Users of a window-cleaning robot fill its 60 ml water tank through a hole in the flank, and need a stopper that they can open with a fingernail and can't lose. The hole is a soft sleeve with a 5.2 mm bore, about 10 mm deep, whose mouth widens to 7.2 mm; round it is a flat seat for a head, within a 13.4 x 10.4 mm oval centred 0.8 mm toward -X of the bore: the sleeve's own 9.4 mm flange and, on the lower half, the shell. From about the bore's height upward (+Y) the flank leans away, and at the oval's top edge it lies about 3 mm behind the seat. A 1.8 mm hole through the roughly 2 mm shell wall, 6.2 mm from the bore toward -X, is there for a tether with 18 mm of free depth behind it; the water pressure is only that of the tank's own depth, in any position, and 100,000 are needed a year.

Sealing, a grip for the nail and a tether can all be one piece if it is soft, so I press it in silicone. Undercuts then strip out of the mould without slides.

The stem is 7 mm long and a little over the bore's 5.2 mm. A bead of 5.7 mm does the sealing, squeezed by 0.5 mm on the diameter. The stem tapers to 4.2 mm at its end to find the hole, and it is hollow from 3 mm down, so most of the bead gives way easily. Under the head it flares into the funnel.

The head is a 13 x 10 mm oval, 1.5 mm high. A 5 mm wide tab reaches 2 mm past its edge on the side where the flank leans away, which leaves room for a nail.

The tether is 1.4 mm thick and 17 mm long, with a 2.7 mm barb that pulls through the shell once and then holds. Its length lets the 7 mm stem come right out and swing aside.

A tether as thick as its 1.8 mm hole would jam instead of sliding back in when the plug is closed; 1.4 mm leaves 0.2 mm all round. A barb alone would enter the hole by only about 1 mm before it binds, in a wall of about 2 mm, so there would be nothing to pull on. Its tip therefore runs on into a tail 1.4 mm thick and 15 mm long, of which over 13 mm comes out inside. The barb is wetted and the tail pulled from there before the shell goes on the robot. Then the tail is cut off at the barb, as the tether has only 18 mm of free depth.

The part in CadQuery (millimetres):

```python
"""Filler plug. About its stem; its head's underside on z = 0, the stem toward -z, the tab toward +y."""

import cadquery as cq

PLUG_X = -28.5
FILLER_HEAD = (13, 10, 1.5)
FILLER_X = -27.7
SLEEVE_BORE = 5.2
PLUG_STEM, PLUG_TAB = 7, (5, 7, 1.1)  # a tab for the nail: width, reach, thickness
TETHER_X, TETHER, TETHER_BARB = -33.9, (1.4, 17), (2.7, 2.5)  # keeps the plug on the shell: diameter, length
TETHER_TAIL = 15  # runs on from the barb, as thick as the tether; pulls the barb through the shell, and is then cut off


def turned(*profile):
    """A profile of (radius, height) corners, revolved about Z."""
    return cq.Workplane("XZ").polyline(profile).close().revolve(360, (0, 0, 0), (0, 1, 0))


stem, tail, (barb_d, barb_l) = SLEEVE_BORE / 2, TETHER[0] / 2, TETHER_BARB

sections = [
    cq.Wire.makeEllipse(
        share * FILLER_HEAD[0] / 2,
        share * FILLER_HEAD[1] / 2,
        cq.Vector(PLUG_X - FILLER_X, 0, height * FILLER_HEAD[2]),
        cq.Vector(0, 0, 1),
        cq.Vector(1, 0, 0),
    )
    for height, share in ((0, 1), (0.4, 0.96), (0.75, 0.8), (1, 0.5))
]
head = cq.Workplane(obj=cq.Solid.makeLoft(sections))

# stands 3 clear of the leaning flank
tab = (
    cq.Workplane("XY")
    .center(PLUG_X - FILLER_X, PLUG_TAB[1] / 2)
    .slot2D(PLUG_TAB[1], PLUG_TAB[0], 90)
    .extrude(PLUG_TAB[2])
)

plug_stem = turned(
    (0, 0),
    (stem + 0.8, 0),
    (stem + 0.05, -1.2),
    (stem + 0.05, -2),
    (stem + 0.25, -2.4),
    (stem + 0.25, -4),
    (stem - 0.5, -PLUG_STEM),
    (stem - 1.4, -PLUG_STEM),
    (stem - 1.5, -3),
    (0, -3),
)  # a bead seals in the sleeve

tether = turned(
    (0, 0.3),
    (0, -TETHER[1] - TETHER_TAIL),
    (tail, -TETHER[1] - TETHER_TAIL),
    (tail, -TETHER[1]),
    (barb_d / 2, barb_l - 0.3 - TETHER[1]),
    (barb_d / 2, barb_l - TETHER[1]),
    (tail, barb_l - TETHER[1]),
    (tail, 0.3),
).translate((TETHER_X - FILLER_X, 0, 0))

result = head.union(tab).union(plug_stem).union(tether)
```
